A robot's pull-out bin holds dust in the middle and water in both wings. This part is its upper half. Datum: the joint with the lower half (z 0) and the robot's axis.

- The joint's outline: front 86 mm behind the axis, 206 mm wide, with flanks that splay to a rear arc of radius 174.8. Partitions 2 mm thick stand 60 mm either side.
- The bay's opening ends at z 20.1.
- A lid 123 mm wide and 7 mm high hinges on 2 mm pins at 89.6 behind, z 16. It carries a filter with a soft rim of 51.9 by 114.4 mm, centred 119.25 behind.
- A latch 27.6 mm wide slides in the rear middle, with a 12 mm hook on top.
- Filling plug: 14.5 mm neck, 120 behind, 88 left. Air nipple: 3.9 mm, in front, 84 right, z 6. It stays in the robot; a duckbill valve with a 7.6 mm flange is glued inside the bin, behind the nipple's hole.
- A flat tube, 10 by 20 mm, crosses the partitions 151 behind, centred on the joint.
- Owners must see the water level. 50,000 a year.

Seeing the level calls for a clear plastic, and a part that is pulled out daily calls for a tough one, so it is smoked polycarbonate. It is moulded with its parting on the joint, where it is welded to the lower half. Its partitions meet those below, so the weld also parts water from dust.

The deck is 2 mm thick with its top at z 12.5. The lid lies on it and ends level with the rim at z 19.5, just under the bay's edge. A hatch of 51.5 by 114 mm squeezes the filter's soft rim by 0.2 mm all round, which seals it. Two lugs just outside the lid hold the hinge pins in tight holes.

At the rear a hump covers the latch, with a slot for its hook. The plug's and nipple's holes, 14 and 3.4 mm, are smaller than what enters them, so they seal. When the bin is out, the duckbill behind the nipple's hole keeps the water in. Slides form the nipple's and hinge holes.

The model, in OpenSCAD:

```openscad
// Bin top: x forward, y left, z up from the floor under the robot's axis. The joint with the lower half lies at z 44.

$fn = 96;
eps = 0.01;
SLICE = 0.001;  // thickness of the end slices that a drafted prism is hulled from

THIN = 2.0;
DRAFT = 0.6;
GRIP = 0.014;  // taken off a hole's diameter under a small pin's knurl; the knurl itself is not drawn
GLUE = 0.15;  // play of a glued seat
PIN = 2.0;  // dowel pins and locating pegs
R = 175;
SEAM = 21;
TOP = 80;
BIN_FRONT = -86;
BIN_CORNER = 103;
BIN_ANGLE = 132;
BIN_SEAM = 44;
BIN_DECK = 56.5;
BIN_TOP = 63.5;
LATCH_HALF = 14;
LATCH_Z = [37, 60];
LATCH_FACE = -171.65;
LATCH_BACK = -161;
DUST_HALF = 60;
HATCH_X = [-145, -93.5];
HATCH_HALF = 57;
LID_HINGE = [-89.6, 60];
FILL_AT = [-120, 88];
VENT_AT = [-84, 50];
LINK_X = -151;
LINK_HALF = 64;
LINK_W = 10;
LINK_H = 20;
LINK_R = 2;

WIDE = [-200, 200];
BIN_R = R - (BIN_SEAM - SEAM) * tan(DRAFT);

function polar(r, angle) = [r * cos(angle), r * sin(angle)];
function about(middle, half) = [middle - half, middle + half];

module rect(xs, ys) {
    translate([xs[0], ys[0]]) square([xs[1] - xs[0], ys[1] - ys[0]]);
}

module rounded(r) {
    offset(r = r) offset(delta = -r) children();
}

// A convex outline at z0, extruded up to z1, narrowing by the draft (widening, if that is negative).
module prism(z0, z1, draft = DRAFT) {
    hull() {
        translate([0, 0, z0]) linear_extrude(SLICE) children();
        translate([0, 0, z1 - SLICE]) linear_extrude(SLICE)
            offset(delta = -(z1 - z0) * tan(draft)) children();
    }
}

module block(xs, ys, zs) {
    translate([0, 0, zs[0]]) linear_extrude(zs[1] - zs[0]) rect(xs, ys);
}

// An outline drawn in x and z, extruded from y0 to y1.
module across(y0, y1) {
    translate([0, y1, 0]) rotate([90, 0, 0]) linear_extrude(y1 - y0) children();
}

// An outline drawn in y and z, extruded from x0 to x1.
module along(x0, x1) {
    translate([x0, 0, 0]) rotate([90, 0, 90]) linear_extrude(x1 - x0) children();
}

module both_sides() {
    for (m = [0, 1]) mirror([0, m, 0]) children();
}

// The bin from above, run on past the rim.
module bin_plan(grow = 0) {
    corner = polar(R, BIN_ANGLE);
    slope = (corner[1] - BIN_CORNER) / (BIN_FRONT - corner[0]);
    front = BIN_FRONT + grow;
    shift = BIN_CORNER + grow * norm([1, slope]);
    y_front = shift + slope * (BIN_FRONT - front);
    y_back = shift + slope * (BIN_FRONT + 190);
    polygon([[front, -y_front], [front, y_front], [-190, y_back], [-190, -y_back]]);
}

// The opening for the bin, seen from behind.
module bin_gate() {
    half = polar(R, BIN_ANGLE)[1];
    along(-200, BIN_FRONT + 1)
        rounded(6)
            polygon([[-half - 0.5, 0], [half + 0.5, 0], [half - 0.2, BIN_TOP], [0.2 - half, BIN_TOP]]);
}

module bin_outline(inset = 0) {
    intersection() {
        bin_plan(-inset);
        circle(BIN_R - inset, $fn = 360);
    }
}

// The part of the inside that lies within a rectangle.
module chamber(xs, ys) {
    intersection() {
        bin_outline(THIN);
        rect(xs, ys);
    }
}

// Dust in the middle, water in both wings, and the latch's shaft.
module bin_chambers() {
    difference() {
        prism(BIN_SEAM - eps, BIN_DECK - THIN) chamber(WIDE, about(0, DUST_HALF));
        prism(BIN_SEAM - 2 * eps, BIN_DECK, -DRAFT)
            rect([-200, LATCH_BACK + THIN], about(0, LATCH_HALF + THIN));
    }
    both_sides()
        prism(BIN_SEAM - eps, BIN_DECK - THIN) chamber(WIDE, [DUST_HALF + THIN, 200]);
    prism(BIN_SEAM - eps, BIN_TOP - THIN)
        chamber([-200, LATCH_BACK], about(0, LATCH_HALF + 0.3));
}

module latch_window() {
    half = LATCH_HALF - 1;
    along(-180, -170)
        rounded(3)
            polygon([
                [-half + 0.2, LATCH_Z[0]], [half - 0.2, LATCH_Z[0]], [half, BIN_SEAM],
                [half - 0.3, LATCH_Z[1]], [0.3 - half, LATCH_Z[1]], [-half, BIN_SEAM]
            ]);
}

module link_notches() {
    half = (LINK_W + GLUE) / 2;
    high = (LINK_H + GLUE) / 2;
    side = [[half, -high], [half + high * tan(DRAFT), 0], [half, high]];
    across(-LINK_HALF, LINK_HALF)
        translate([LINK_X, BIN_SEAM])
            rounded(LINK_R)
                polygon([for (s = [1, -1]) for (p = side) s * p]);
}

// The deck, with the rim and the latch's hump standing above it.
module bin_top_body() {
    rim_r = BIN_R - 2.5;
    difference() {
        intersection() {
            prism(BIN_SEAM, TOP) bin_outline();
            bin_gate();
        }
        difference() {
            translate([0, 0, BIN_DECK])
                cylinder(
                    r1 = rim_r + (BIN_DECK - BIN_SEAM) * tan(DRAFT),
                    r2 = rim_r + (TOP - BIN_SEAM) * tan(DRAFT),
                    h = TOP - BIN_DECK, $fn = 360
                );
            prism(BIN_SEAM, TOP + 1)
                rect([-200, LATCH_BACK + THIN + 0.3], about(0, LATCH_HALF + THIN + 0.6));
        }
    }
}

// The opening over the dust chamber, which the filter shuts.
module hatch_plan() {
    rounded(4) rect(HATCH_X, about(0, HATCH_HALF));
}

module hinge_lugs() {
    z0 = BIN_DECK - 0.3;
    z1 = LID_HINGE[1] + 3;
    both_sides()
        prism(z0, z1)
            offset(delta = (z1 - z0) * tan(DRAFT))
                rect(about(LID_HINGE[0], 3), [DUST_HALF + 1.8, DUST_HALF + 4.6]);
}

module hinge_holes(d) {
    both_sides()
        across(DUST_HALF - 2, 160) translate(LID_HINGE) circle(d = d);
}

module vent_hole() {
    along(BIN_FRONT - 4, BIN_FRONT + 40) translate(VENT_AT) circle(d = 3.4);
}

difference() {
    union() {
        difference() {
            bin_top_body();
            bin_chambers();
            translate([0, 0, BIN_DECK - THIN - eps]) linear_extrude(THIN + 2 * eps) hatch_plan();
        }
        hinge_lugs();
    }
    latch_window();
    link_notches();
    block([LATCH_FACE - 0.25, LATCH_FACE + 4.9], about(0, 6.3), [BIN_TOP - THIN - eps, TOP]);
    translate([FILL_AT[0], FILL_AT[1], BIN_DECK - THIN - eps]) cylinder(d = 14, h = THIN + 2 * eps);
    vent_hole();
    hinge_holes(PIN - GRIP);
}
```
